Eight identical spacers are needed in each variable transformer, 480 a year. They stand in fours on a 260 mm square and hold plates 50 mm apart, face to face.

The lower four carry a stack of transformer decks. They stand on a 5 mm bed plate with 14.8 mm holes, over M12 nuts whose collars begin 3.6 mm below the plate's top. The upper four stand on a 5 mm top plate with 13 mm holes and screw into M12 threads, 22 mm deep, directly below it. They must also centre that plate, because it holds the shaft's upper bearing.

At its upper end each spacer receives an M12 thread that enters up to 16 mm.

As an upper limit, take the machine's full 415 kg on the lower four. Assembly is with ordinary spanners, in a dry room.

One piece has to serve both places, so it gets a male M12 thread below and a tapped hole above. It is turned from 19 mm hexagon bar in free-cutting steel, whose flats take the spanner, and zinc plated.

Between the shoulder and the lower thread is a pilot of 12.9 mm diameter. In the top plate's 13 mm hole it leaves 0.1 mm of play, where a bare thread would let the plate wander. The pilot is 3 mm long. It therefore ends inside the 5 mm plate, so that the shoulder clamps the plate, and it stops 0.6 mm above the collar of the lower nut.

The stud reaches 16 mm beyond the plate. The upper hole is tapped 22 mm deep, which leaves 6 mm past the longest thread that enters it.

Weight is no problem: 415 × 9.81/4 = 1,018 N. The shoulder bears on a ring between 14.8 and 18 mm diameter, 82 mm², so the pressure is 12 MPa.

CAD program (OpenSCAD, mm):

```openscad
// Short post.

$fn = 96;

CLEAR = 13;          // M12 clearance hole
PITCH = 1.75;        // M12
RELIEF = [9.5, 4];   // M12 thread undercut: across, wide
EDGE = 0.5;          // the chamfer on turned edges
PLATE = 5;           // thickness of the plate under the post
POST_FLATS = 19;
POST_THREAD = 12;
POST_ENGAGED = 16;
POST_TAPPED = 22;
SHORT_POST = 50;
// a post's pilot centres the plate under it, and ends within it
POST_PLAY = 0.1;
POST_PILOT_SHORT = 2;

eps = 0.01;

length = SHORT_POST;
grip = PLATE;

pilot = grip - POST_PILOT_SHORT;
r = (CLEAR - POST_PLAY) / 2;
tip = POST_THREAD / 2;

module hexagon(flats) {
    circle(d = flats / cos(30), $fn = 6);
}

// Revolves a half section [[r, z], ...] about z.
module turned(points) {
    rotate_extrude() polygon(points);
}

// Its corners are chamfered at both ends.
module hexagon_bar(flats, length) {
    r = flats / 2 - EDGE;
    lead = 3;
    intersection() {
        translate([0, 0, -eps])
            linear_extrude(length + 2 * eps) hexagon(flats);
        turned([[0, 0], [r, 0], [r + lead, lead], [r + lead, length - lead],
                [r, length], [0, length]]);
    }
}

// From z = 0 down, with an undercut and a chamfered tip.
module threaded_stud(d, length) {
    r = d / 2;
    neck = RELIEF[0] / 2;
    relief = RELIEF[1];
    turned([[0, eps], [neck, eps], [neck, -relief], [r, -relief],
            [r, r - neck - length], [neck, -length], [0, -length]]);
}

// How deep the core drill of a blind thread goes, without its point.
function core_depth(depth) = depth + ceil(3 * PITCH);

// A tapped hole from z = 0 down, with the core drill's overrun and point.
module blind_thread(d, depth) {
    core = (d - PITCH) / 2;
    drilled = core_depth(depth);
    turned([[0, eps], [d / 2, eps], [d / 2, -depth], [core, -depth],
            [core, -drilled], [0, -drilled - 0.6 * core]]);
}

difference() {
    union() {
        hexagon_bar(POST_FLATS, length);
        turned([[0, eps], [r, eps], [r, EDGE - pilot], [tip, -pilot], [0, -pilot]]);
        translate([0, 0, -pilot])
            threaded_stud(POST_THREAD, POST_PILOT_SHORT + POST_ENGAGED);
    }
    translate([0, 0, length])
        blind_thread(POST_THREAD, POST_TAPPED);
}
```
